Backbone of a wooden push-along toy truck. Datum: floor level below the back of the cab; x forward, z up.

- Cab floor (x 0 to 76) and bed floor lie on it at z 66. Their 5 mm dowels reach 13 mm in at x 54, 10, −24 and −89.
- Bumper on its front face, x 76: 6 mm dowels, 13 mm in, at y ±10, z 49.
- Cross bar on its rear face, x −120: 5 mm dowels, 13 mm in, at y ±10, z 56.
- Hitch below, top at z 35: 6 mm dowels, 13 mm in, at x −111 and −99.
- Rear axle: 20 mm wide beam at x −77, top at z 40, with a 10 mm dowel up to z 52.
- Front axle: beam 24 x 64 mm, top at z 40, under a 28 x 2.5 mm washer. It turns on a 13.9 mm column at x 30 and must stop at 25° each way.
- Turned tyres come within 26 mm of the centre line.
- A fall puts 250 N on a front wheel.
- 5,000 a year.

The neighbours set a beam 196 mm long and 31 mm high. I make it 40 mm wide, which leaves 6 mm to the turned tyres. It is beech, sawn from planed strip with the grain lengthwise, then routed and drilled in jigs.

If the truck is held at the rear axle, 250 N at the front gives 250 x 107 = 26.8 N m there. The section left beside the dowel hole, about 30 x 26 mm, sees 8 MPa, so strength is ample.

The rear axle sits in a housing 5 mm deep and 20.2 mm wide. The front axle swings in a trench 7.5 mm deep, which takes washer and axle top. Its walls flare at 25°, so the axle stops flat against them and not on a corner. At the waist it is 30 mm wide, to clear the washer.

The column's bore is 14.4 mm, 0.5 mm of play. The holes for the 5 and 6 mm dowels are 14 mm deep, 1 mm more than the dowels reach, for surplus glue.

The part in FreeCAD (millimetres):

```python
"""Chassis. x is as in the brief, but the solid's z 0 is its underside, 35 mm above the floor."""

import FreeCAD as App
import Part
from FreeCAD import Vector

DECK = 66  # top of the chassis, underside of cab and bed
EDGE = 1  # chamfer on edges that a hand meets
GLUE = 0.1  # play of a glued round seat: off a turned shank, or on the hole for a bought plain dowel
GLUE_ROOM = 1  # under the end of a glued dowel or shank
FIT = 0.2  # play in a glued housing
DOWEL_D, DOWEL_L = 5, 20
FACE_DEPTH = 7  # dowel hole in the face of a board
END_DEPTH = DOWEL_L - FACE_DEPTH + GLUE_ROOM  # its mate
STOUT_D, STOUT_L = 6, 25  # dowels of bumper and hitch
STOUT_DEPTH = 12
STOUT_MATE = STOUT_L - STOUT_DEPTH + GLUE_ROOM
CAB_L = 76
CORNER_R = 2
BUMPER_H = 28
CHASSIS_REAR, CHASSIS_W, CHASSIS_H = -120, 40, 31
CHASSIS_Z = DECK - CHASSIS_H
BED_DOWELS_X, CAB_DOWELS_X = (-89, -24), (10, 54)
END_DOWELS_Y = (-10, 10)
BAR_H = 20
HITCH_DOWELS_X = (-111, -99)
FRONT_X, REAR_X = 30, -77
AXLE, AXLE_L = 20, 64
STUB_D = 10
STUB_Z = 12
STUB_L = 40
FRONT_AXLE_W = 24
PIVOT_BEARING_D = 14.4
WASHER_T = 2.5
LOCK = 25  # each way
TRENCH_W = 30  # at its waist, round the washer
TYRE_D = 60
AXLE_Z = TYRE_D / 2
HOUSING = AXLE_Z + AXLE / 2 - CHASSIS_Z  # how far the axles reach into the chassis
TRENCH_DEPTH = HOUSING + WASHER_T
SIDES = (-1, 1)

X, Z = Vector(1, 0, 0), Vector(0, 0, 1)


def trench(x, length, width, depth):
    """Cutter for a trench in the underside, centred on x."""
    return Part.makeBox(length, width, depth, Vector(x - length / 2, -width / 2, 0))


def drill(points, direction, d, depth):
    """Cutters for holes that run from the points in the given direction."""
    # Blind holes are drawn without the drill's point
    return [Part.makeCylinder(d / 2, depth, Vector(*p), direction) for p in points]


chassis = Part.makeBox(
    CAB_L - CHASSIS_REAR, CHASSIS_W, CHASSIS_H, Vector(CHASSIS_REAR, -CHASSIS_W / 2, 0)
)
upright = [e for e in chassis.Edges if abs(e.tangentAt(e.FirstParameter).z) > 0.99]
chassis = chassis.makeFillet(CORNER_R, upright)
underside = min(chassis.Faces, key=lambda f: f.CenterOfMass.z)
chassis = chassis.makeChamfer(EDGE, underside.Edges)

# housing of the rear axle
chassis = chassis.cut(trench(REAR_X, AXLE + FIT, CHASSIS_W, HOUSING))

# trench in which the front axle swings
chassis = chassis.cut(trench(FRONT_X, TRENCH_W, CHASSIS_W, TRENCH_DEPTH))
for s in SIDES:  # at full lock the axle lies flat against two of the flared walls
    swung = trench(FRONT_X, FRONT_AXLE_W, AXLE_L, TRENCH_DEPTH)
    chassis = chassis.cut(swung.rotated(Vector(FRONT_X, 0, 0), Z, s * LOCK))

holes = (
    drill([(FRONT_X, 0, 0)], Z, PIVOT_BEARING_D, CHASSIS_H)
    + drill([(REAR_X, 0, 0)], Z, STUB_D + GLUE, STUB_Z + STUB_L - CHASSIS_Z + GLUE_ROOM)
    + drill([(x, 0, 0) for x in HITCH_DOWELS_X], Z, STOUT_D, STOUT_MATE)
    + drill([(x, 0, CHASSIS_H) for x in BED_DOWELS_X + CAB_DOWELS_X], -Z, DOWEL_D, END_DEPTH)
    + drill([(CHASSIS_REAR, y, CHASSIS_H - BAR_H / 2) for y in END_DOWELS_Y], X, DOWEL_D, END_DEPTH)
    + drill([(CAB_L, y, BUMPER_H / 2) for y in END_DOWELS_Y], -X, STOUT_D, STOUT_MATE)
)
for hole in holes:
    chassis = chassis.cut(hole)

result = chassis.removeSplitter()
Part.show(result)
```
